- Soft gripping face of a prosthetic little finger; it should hold a wet glass.
- Datum: the finger's last joint, x to the tip, z to the palm.
- It sits on an anodised aluminium bone. The seat starts at x = 12.5, z = -0.5, and rises to z = 7.8 at the tip, x = 38.5. At x = 12.5 a shoulder of the bone closes the seat, over the full width and up to z = 7.1. The bone is 13 mm wide at the start of the seat and 11 mm near the tip.
- A metal key, 3 mm wide and 2 mm high, stands along the middle of the seat up to x = 32.5.
- Loads: up to 74 N from a bag handle, in any direction along the face, and 12 N at the tip.
- Skin contact, sweat, washing-up water.
- Needed: 300 a year.

A wet glass asks for a soft face that follows it, and a bag handle tries to peel that face off. Silicone suits skin and water. It's moulded directly onto the primed bone, so there's no separate gluing and no gap at the edge.

The pad is about 7 mm thick in the middle, and about 5 mm over the key, so it yields before a finger feels the metal. Its sides run flush into the bone's, and it reaches round the end of the tip, where a pinch lands.

The seat measures roughly 300 mm². 74 N along it is 0.25 MPa of shear in the bond, and the key carries part of any sideways pull.

Six grooves cross the face at a pitch of 3 mm, 0.8 mm wide and 0.35 mm deep. They give water somewhere to go, and are shallow enough to wipe clean.

The model, in CadQuery:

```python
"""Little finger pad."""

import math
import cadquery as cq

DISTAL_X = 5.3
DISTAL_RISE = 0.24  # of the tip, as a share of the length
PAD_X, PAD_WRAP, PAD_KEY, PAD_RIB_PITCH, PAD_RIB_DEEP = 12.5, 1.4, (3, 2), 3, 0.35

length = 38.5


def eased(rows, at):
    """The row at a first value, on curves through the rows that never overshoot them."""
    k = min(max(sum(r[0] <= at for r in rows) - 1, 0), len(rows) - 2)
    rate = lambda i: [(b - a) / (rows[i + 1][0] - rows[i][0]) for a, b in zip(rows[i], rows[i + 1])]
    slope = lambda i: rate(0) if i == 0 else rate(i - 1) if i == len(rows) - 1 else [2 * p * q / (p + q) if p * q > 0 else 0 for p, q in zip(rate(i - 1), rate(i))]
    h = rows[k + 1][0] - rows[k][0]
    t = min(max((at - rows[k][0]) / h, 0), 1)
    return (at, *((1 + 2 * t) * (1 - t) ** 2 * a + t * (1 - t) ** 2 * h * p + t * t * (3 - 2 * t) * b + t * t * (t - 1) * h * q
                  for a, b, p, q in list(zip(rows[k], rows[k + 1], slope(k), slope(k + 1)))[1:]))


def on_section(row, turn):
    """A point of a row's outline; turn runs from 0 at y1 over z1 to pi at y0."""
    x, y0, y1, z0, z1, n, mid = row
    c, s = math.cos(turn), math.sin(turn)
    r = (abs(c) ** n + abs(s) ** n) ** (-1 / n)
    return cq.Vector(x, (y0 + y1) / 2 + (y1 - y0) / 2 * r * c, mid + (z1 - mid if s > 0 else mid - z0) * r * s)


def section(row):
    """A row's outline: two splines that meet on the widest line."""
    edges = []
    for way in (1, -1):
        fine = [on_section(row, way * k * math.pi / 240) for k in range(241)]
        run = [0]
        for a, b in zip(fine, fine[1:]):
            run.append(run[-1] + (b - a).Length)
        points = [fine[0]]
        for k in range(1, 14):
            s = run[-1] * k / 14
            i = sum(r <= s for r in run) - 1
            points.append(fine[i] + (fine[i + 1] - fine[i]) * ((s - run[i]) / (run[i + 1] - run[i])))
        points.append(fine[-1])
        tangents = [cq.Vector(0, 0, k * way * run[-1] / 14) for k in (1, -1)]
        edges.append(cq.Edge.makeSpline(points, tangents=tangents, parameters=list(range(15)), scale=False))
    return cq.Wire.assembleEdges(edges)


def row_at(rows, x, wall):
    """The row at x, drawn in by wall."""
    row, before, after = eased(rows, x), eased(rows, x - 0.5), eased(rows, x + 0.5)
    return (x, *(row[i] + wall * math.hypot(1, after[i] - before[i]) * (1 if i % 2 else -1) for i in range(1, 5)), *row[5:])


def body(rows, dome, count):
    """A smooth solid along x through rows. dome closes its far end over that length."""
    first, last = rows[0][0], rows[-1][0] - dome
    laid = [eased(rows, first + (last - first) * k / (count - 1)) for k in range(count)]
    for turn in (15, 30, 44, 57, 69, 78, 85):
        x, y0, y1, z0, z1, n, mid = eased(rows, last + dome * math.sin(math.radians(turn)))
        f, y = math.cos(math.radians(turn)), (y0 + y1) / 2
        laid.append((x, y + (y0 - y) * f, y + (y1 - y) * f, mid + (z0 - mid) * f, mid + (z1 - mid) * f, n, mid))
    return cq.Workplane(obj=cq.Solid.makeLoft([section(r) for r in laid]))


def distal_rows(length):
    """The outer two bones are one piece, with a fixed bend."""
    rise = DISTAL_RISE * length
    at = lambda share, half, height, thick: (share * length, -half, half, height * rise - thick, height * rise + thick, 2.4, height * rise)
    return [(DISTAL_X, -6.4, 6.4, -5.4, 6.6, 2.5, 0.6), (9, -6.8, 6.8, -5.6, 7.1, 2.5, 0.7), (14, -6.4, 6.4, -5.1, 7.1, 2.4, 1), at(0.5, 6.3, 0.2, 5.9), at(0.75, 6.1, 0.54, 5.7), at(1, 5.4, 1, 4.8)]


def pad_bed(length, end, lift=0):
    """The line on which the pad lies, from the side."""
    return [(x, eased(distal_rows(length), x)[6] - PAD_WRAP + lift) for x in (PAD_X, 0.48 * length, 0.68 * length, end)]


def pad_room(length):
    bed = pad_bed(length, length + 2)
    end, end_z = bed[-1]
    room = (
        cq.Workplane("XZ")
        .polyline([(PAD_X, 25), *bed[:-1], (end, end_z + 0.8), (end, 25)])
        .close()
        .extrude(9, both=True)
    )
    for (x, z), radius in zip(bed, (1.6, 15, 15)):
        room = room.edges(cq.selectors.NearestToPointSelector((x, 0, z))).fillet(radius)

    line = pad_bed(length, length - 6, PAD_KEY[1])
    end, end_z = line[-1]
    key = (
        cq.Workplane("XZ")
        .polyline([(PAD_X - 1, -3), (PAD_X - 1, line[0][1]), *line[1:], (end, -3)])
        .close()
        .extrude(PAD_KEY[0] / 2, both=True)
        .edges(cq.selectors.NearestToPointSelector((end, 0, end_z)))
        .fillet(1.5)
    )
    return room.cut(key)


def pad_grooves(length):
    """Shallow grooves across the pad's face."""
    cutters = []
    for k in range(int((length - PAD_X - 9) / PAD_RIB_PITCH) + 1):
        x = PAD_X + 3 + k * PAD_RIB_PITCH
        row = row_at(distal_rows(length), x + 0.4, PAD_RIB_DEEP)
        points = [on_section(row, math.radians(t)) for t in range(30, 151, 20)]
        arch = [(p.y, p.z) for p in points]
        cutters.append(
            cq.Workplane("YZ")
            .workplane(offset=x)
            .spline(arch)
            .lineTo(-9, arch[-1][1])
            .lineTo(-9, 25)
            .lineTo(9, 25)
            .lineTo(9, arch[0][1])
            .close()
            .extrude(0.8)
        )
    return cutters


rubber = body(distal_rows(length), dome=6, count=16).intersect(pad_room(length))
for groove in pad_grooves(length):
    rubber = rubber.cut(groove)

result = cq.Workplane(obj=max(rubber.solids().vals(), key=lambda s: s.Volume()))
```
